The nut turns the rotation of a fine screw into the swing of a lever, in the feed of a microtome that cuts sections a few micrometres thick.

The screw is upright, of stainless steel, M10 x 0.5. The lever's leg, of 6061-T6 aluminium, forks round it 120 mm from its hinge. The fork's cheeks are 19 mm apart, and each has a level slot 6 mm high, in which the nut must pivot and slide as the leg swings 4.1° each way. The fork also has to stop the nut from turning with the screw.

At the end of its feed the nut must leave the thread completely. It then sits on a plain length of screw, 9.2 mm in diameter and 16.5 mm long, above a collar.

The lever pushes the nut upward with 33 N, and with about 70 N if the motor stalls. Expect -30 °C, a little grease, and damp at each thaw. 150 are needed yearly.

Pivot and thread can be one piece: a short barrel lying across the screw, with a trunnion at each end. It is turned from C360 brass, which runs on stainless steel without galling, then drilled and tapped across.

The barrel is 16 mm in diameter. That is its height on the screw, so it fits the 16.5 mm plain length with one pitch to spare. At the sides of the bore the thread is shortest, 2 x √(8² - 5²) = 12.5 mm, which is still 25 turns. Many turns in contact average out small errors of pitch.

The barrel is 18.6 mm long, 0.2 mm clear of each cheek, and the fork keeps it from turning. The trunnions are 5.96 mm in diameter, so they have only 0.04 mm in the slots, and the upward push keeps them against one side. Each reaches 8.5 mm into its cheek. A round trunnion touches the flat side of its slot only along a line, here 8 mm long without the chamfer. In a stall that line carries 35/8 = 4.4 N/mm, and Hertz's formula for brass on aluminium gives a peak of about 145 MPa. A line contact begins to yield at a peak of about 1.67 times the yield stress, so 145/1.67 = 87 MPa of yield stress is enough. C360 has at least 120 MPa even when soft, and 6061-T6 about 275 MPa.

The model, in CadQuery:

```python
"""Feed nut. Origin at its middle; the trunnions lie along z and the screw, upright in the machine, along y."""

import cadquery as cq

NUT_D = 16

FORK = 9.5
TRUNNION_D = 6
FEED_D = 10
# (diameter, z)
FEED_NUT = [(0, -18), (5, -18), (TRUNNION_D - 0.04, -17.5), (TRUNNION_D - 0.04, 0.2 - FORK), (NUT_D, 0.2 - FORK)]
FEED_NUT += [(d, -z) for d, z in FEED_NUT[::-1]]

nut = (
    cq.Workplane("XZ")
    .polyline([(d / 2, z) for d, z in FEED_NUT])
    .close()
    .revolve(360, (0, 0, 0), (0, 1, 0))
)
feed_hole = cq.Workplane("XZ").circle(FEED_D / 2).extrude(NUT_D, both=True)  # M10 x 0.5
nut = nut.cut(feed_hole)

result = nut
```
